Some customers will later lead an extra hose package over the robot's elbow. We want a rail there from the start, along which a hose holder can be set and clamped.

One pipe clamp carries it: 28 mm bore, 30 mm wide, already bolted to the elbow. Measured from the clamp's middle, the holder must find at least 120 mm of free rail behind the clamp and 70 mm in front of it. Take 150 N sideways at either end from a pulling hose.

The rail rides on the moving arm, so every gram counts a little. It sees oil mist and hands. Ten a year.

The clamp settles the diameter at 28 mm, which leaves material and length. I take a plain round bar 255 mm long, set to reach 155 mm behind the clamp's middle and 100 mm in front. Less half the clamp, that gives 140 and 85 mm of free rail.

At the longer end 150 N x 140 mm makes 21 N m. A 28 mm bar has a section modulus of 2155 mm³, so the stress is about 10 MPa. Strength is no issue, and weight can decide: in 6061 aluminium the bar weighs 0.42 kg, about a third of steel.

It is cut from drawn bar, faced and chamfered 0.6 mm at both ends, so that the holder slides on and no edge cuts a hand. Anodising keeps the surface from galling under the holder. There are no holes or flats, so the holder can stand at any place and angle.

The model, in FreeCAD:

```python
"""Hose rail, ready for a further hose package. z runs forward along the bar from its rear end; the clamp's middle is at z = 155."""

import FreeCAD as App
import Part
from FreeCAD import Vector

LEAD_IN = 0.6
HOSE_RAIL = (28, 255)  # diameter, length

diameter, length = HOSE_RAIL
piece = Part.makeCylinder(diameter / 2, length, Vector(0, 0, 0))

# a lead-in on each outer corner
corners = [e for e in piece.Edges if isinstance(e.Curve, Part.Circle)]
piece = piece.makeChamfer(LEAD_IN, corners)

result = piece
Part.show(result)
```
